- Frames the dark window in a robot's face. It must come off by hand, since the head's screws lie behind it.
- Datum: the centre of the head's flat front. Up and sideways lie in that plane, and forward is out of it.
- Head front: a rounded rectangle, 330 mm wide and 258 mm high.
- Window: 313 x 241 mm with the same rounded outline, 3 mm thick.
- Display behind the window: 235 x 150 mm, standing 5 mm forward.
- Head's screws: four, 28 mm up and down and 140 mm to either side. Their heads stand 5.2 mm forward, on brims that reach 149 mm to either side.
- The head's front carries four flush magnets, 8 mm across, at 109 mm up and down and 55 mm to either side.
- It also has two 5.5 mm holes, diagonally opposite, 109 mm up or down and 70 mm to the side. The wall is 3 mm thick.
- Touched by children, and wiped daily.
- 100 a year.

Screws are out, because the frame must come off by hand. Magnets hold it, and two pegs carry the weight and place it.

The ring is 326 x 254 mm, 2 mm inside the head's edge all round, and 9 mm high. Its outer edge slopes in over the last 3 mm, so fingers and cloths slide over it. The window lies on a ledge 3 mm wide, in a recess 3.5 mm deep, and ends up 0.5 mm below the rim. Its back is then 5.5 mm forward of the head, just clear of the display and, by 0.3 mm, of the screws' heads.

Along the top and bottom edges, four lugs of 19 x 29 mm and 5 mm thick have 8.4 mm pockets for the magnets. Two of them have 4.8 mm pegs, 4 mm long with a tapered tip, which find their 5.5 mm holes easily. Being diagonal, they also stop any turning.

Sintered PA12 gives ring, ledge, lugs and pegs in one piece without a mould, and takes paint.

The model, in CadQuery:

```python
"""Bezel. From the centre of the head's front, x is up, y is sideways and z points into the head, so forward is -z."""

import math
import cadquery as cq

WALL = 3  # the head's wall, which the pegs pass through
FACE_HALF, FACE_N, BEZEL_W, BEZEL_H, GLASS_T = (163, 127), 3.2, 6, 9, 3
MAGNET, MAGNET_AT, PEG_D, PEG_AT = (8, 3), (109, 55), 4.8, 70  # the bezel's fixing


def polar(r, degrees):
    return r * math.cos(math.radians(degrees)), r * math.sin(math.radians(degrees))


def full(degrees, n):
    """A point of the unit superellipse."""
    c, s = polar(1, degrees)
    r = (abs(c) ** n + abs(s) ** n) ** (-1 / n)
    return r * c, r * s


def face_outline(inset, z):
    points = [((FACE_HALF[1] - inset) * c, (FACE_HALF[0] - inset) * s) for c, s in (full(a, FACE_N) for a in range(0, 360, 10))]
    return cq.Workplane("XY", origin=(0, 0, z)).spline(points, periodic=True, makeWire=True)


MAGNETS = [(u * MAGNET_AT[0], v * MAGNET_AT[1]) for u in (-1, 1) for v in (-1, 1)]
PEGS = [(s * MAGNET_AT[0], s * PEG_AT) for s in (-1, 1)]

body = cq.Solid.makeLoft([face_outline(inset, z).val() for z, inset in ((0, 0), (3 - BEZEL_H, 0.5), (-BEZEL_H, 3))])

# lugs for the magnets and pegs
lugs = (
    cq.Workplane("XY")
    .rarray(2 * MAGNET_AT[0] + 5, MAGNET_AT[1] + PEG_AT, 2, 2)
    .rect(19, PEG_AT - MAGNET_AT[1] + 14)
    .extrude(-5)
    .edges("|Z")
    .fillet(2)
)

pegs = cq.Workplane("XY").pushPoints(PEGS).circle(PEG_D / 2).extrude(WALL + 1).faces(">Z").edges().chamfer(1)

bezel = (
    cq.Workplane(obj=body)
    .cut(face_outline(BEZEL_W, -BEZEL_H - 1).extrude(GLASS_T + 1.5))
    .cut(face_outline(BEZEL_W + 3, -BEZEL_H).extrude(BEZEL_H + 1))  # leaves a ledge for the window
    .union(lugs)
    .pushPoints(MAGNETS)
    .hole(MAGNET[0] + 0.4, MAGNET[1])
    .union(pegs)
)

result = bezel
```
